When a quadcopter tips over, its propellers and then its motors hit the ground. This part shields one and is also the foot under it. Datum: motor axis at the arm's underside, x outward.

- The arm tip is 5 mm thick, up to 27.8 wide, and ends at x 13.9.
- Four M3 x 10 button screws (heads 5.7 x 1.65) come from below on a 16 mm circle, pass this part and the arm, and must enter the motor by about 3 mm. They must stay tight.
- The motor's spinning bell is 28.5 across and starts 9.5 above the datum. The propeller is at 24.5.
- Leads leave inward along the arm's top.
- Screw heads elsewhere on the craft hang 4.15 below the datum and must clear flat ground.
- It meets grass and concrete.
- 300 a year of this hand.

The floor is 4.5 mm thick, which lifts the hanging screw heads 0.35 mm off the ground. The arm tip drops in from above with 0.25 mm of play.

Plastic creeps under a screw head, so each motor screw bears on a 2 mm metal sleeve pressed into the floor. With 5 mm of arm, the 10 mm screw then enters the motor by 3 mm. The sleeve does not keep vibration from turning the screws, so their threads need medium-strength threadlocker. The heads lie in pockets 2.5 mm deep, 0.85 mm clear of the ground.

The walls rise 14.5 mm above the datum and so cover the lowest 5 mm of the bell with a 1 mm gap, well below the propeller. Toward the craft they sweep down to the arm's top to let the leads out, one wall running further in than the other. A sloped beak at the tip, reaching x 22.6, takes the scraping.

PA12 is tough, and powder printing forms the cup and pockets without tooling.

CAD program (build123d, mm):

```python
"""Guard. For the rear left and front right motors; the long wall is on +y. z = 0 is the guard's underside, 4.5 below the arm's underside."""

import math
from build123d import *

GUARD_FLOOR = 4.5
HEAD_CLEAR = 6.2  # round an M3 button head
ARM_L = 120
ARMS = {"rear left": 45, "rear right": 135, "front right": 225, "front left": 315}
NECK_W = 11.5
MOTOR_PCD, MOTOR_RELIEF = 16, 7  # standard 16 x 16 motor mount
ARM_TIP = [(-12, -NECK_W / 2, 4), (-4, -11.5, 8), (2, -13, 8), (14, -14.2, 3), (13.4, 0, 20), (14, 14.2, 3), (0, 13, 20), (-13.6, 13.6, 2.5), (-13.6, NECK_W / 2, 1.5)]
GUARD_H, GUARD_NECK_H, GUARD_PLAY, GUARD_EDGE = 19, 9.5, 0.25, 0.8
GUARD_WALL = [(-16.3, -1, 0), (-13.5, -8, 1), (-5, -14.8, 10), (2, -17.4, 15), (18.6, -18.2, 6.5), (17.1, 0, 30), (18.6, 18.2, 6.5), (-2, 17.3, 30), (-16.3, 16.8, 4.5)]
GUARD_BEAK = [(12, -17, 0), (17.6, -14, 4), (23, 0, 5), (17.6, 14, 4), (12, 17, 0)]
BEAK_TOP, BEAK_SLOPE = (16.5, 0, 9.5), 25
GUARD_SHORT, GUARD_LONG, GUARD_SWEEP = 3, -7.5, 8.5  # where the high walls end, and the radius down to the neck
BELL_ROOM = 1
LIMITER_D, LIMITER_L, LIMITER_GRIP = 4.5, 2, 0.08  # metal sleeves take the motor screws' clamping force past the plastic floor
HEAD_POCKET = GUARD_FLOOR - LIMITER_L  # the motor screws enter the base by 3 and end 1.5 under the winding
BELL_D = 28.5


def rounded(corners):
    """A face through corners (x, y) or (x, y, radius)."""
    area = sum(a[0] * b[1] - b[0] * a[1] for a, b in zip(corners, corners[1:] + corners[:1]))
    with BuildSketch() as shape:
        Polygon(*[c[:2] for c in (corners if area > 0 else corners[::-1])], align=None)
        for x, y, *radius in corners:
            if radius and radius[0]:
                fillet(shape.vertices().sort_by_distance((x, y, 0))[0], radius[0])
    return shape.sketch


def turned(corners, angle):
    c, s = math.cos(math.radians(angle)), math.sin(math.radians(angle))
    return [(x * c - y * s, x * s + y * c, *rest) for x, y, *rest in corners]


def on_arms(radius):
    return [turned([(radius, 0)], angle)[0] for angle in ARMS.values()]


UP = (Align.CENTER, Align.CENTER, Align.MIN)
MOTOR_HOLES = on_arms(MOTOR_PCD / 2)

with BuildPart() as guard:
    extrude(rounded(GUARD_WALL), GUARD_H)
    fillet(guard.faces().sort_by(Axis.Z)[-1].edges(), GUARD_EDGE)
    chamfer(guard.faces().sort_by(Axis.Z)[0].edges(), GUARD_EDGE)
    with BuildPart() as beak:  # the skid at the tip
        extrude(rounded(GUARD_BEAK), GUARD_H)
        chamfer(beak.faces().sort_by(Axis.Z)[0].edges(), GUARD_EDGE)
        split(bisect_by=Plane(BEAK_TOP).rotated((0, BEAK_SLOPE, 0)), keep=Keep.BOTTOM)
        fillet(beak.faces().sort_by(Axis.Z)[-1].edges().filter_by(lambda e: e.center().X > GUARD_BEAK[0][0] + 0.1), 2 * GUARD_EDGE)
    with BuildSketch(Plane.XY.offset(GUARD_FLOOR)):  # the arm's tip drops in from above
        add(rounded([(-ARM_L / 4, -NECK_W / 2)] + ARM_TIP + [(-ARM_L / 4, NECK_W / 2)]))
        offset(amount=GUARD_PLAY)
    extrude(amount=GUARD_H, mode=Mode.SUBTRACT)
    with Locations((0, 0, GUARD_NECK_H + 2)):
        Cylinder(BELL_D / 2 + BELL_ROOM, GUARD_H, align=UP, mode=Mode.SUBTRACT)
    for end, way in ((GUARD_SHORT, 1), (GUARD_LONG, -1)):  # both walls sweep down to the arm
        step = [(end, GUARD_H + 1), (end, GUARD_NECK_H, GUARD_SWEEP), (-BELL_D, GUARD_NECK_H), (-BELL_D, GUARD_H + 1)]
        extrude(Plane.XZ * rounded(step), way * BELL_D, mode=Mode.SUBTRACT)
    with Locations(Plane.XY.rotated((180, 0, 0))):
        with Locations(*MOTOR_HOLES):
            CounterBoreHole((LIMITER_D - LIMITER_GRIP) / 2, HEAD_CLEAR / 2, HEAD_POCKET, GUARD_H)
        Hole(MOTOR_RELIEF / 2, GUARD_H)

result = guard.part
```
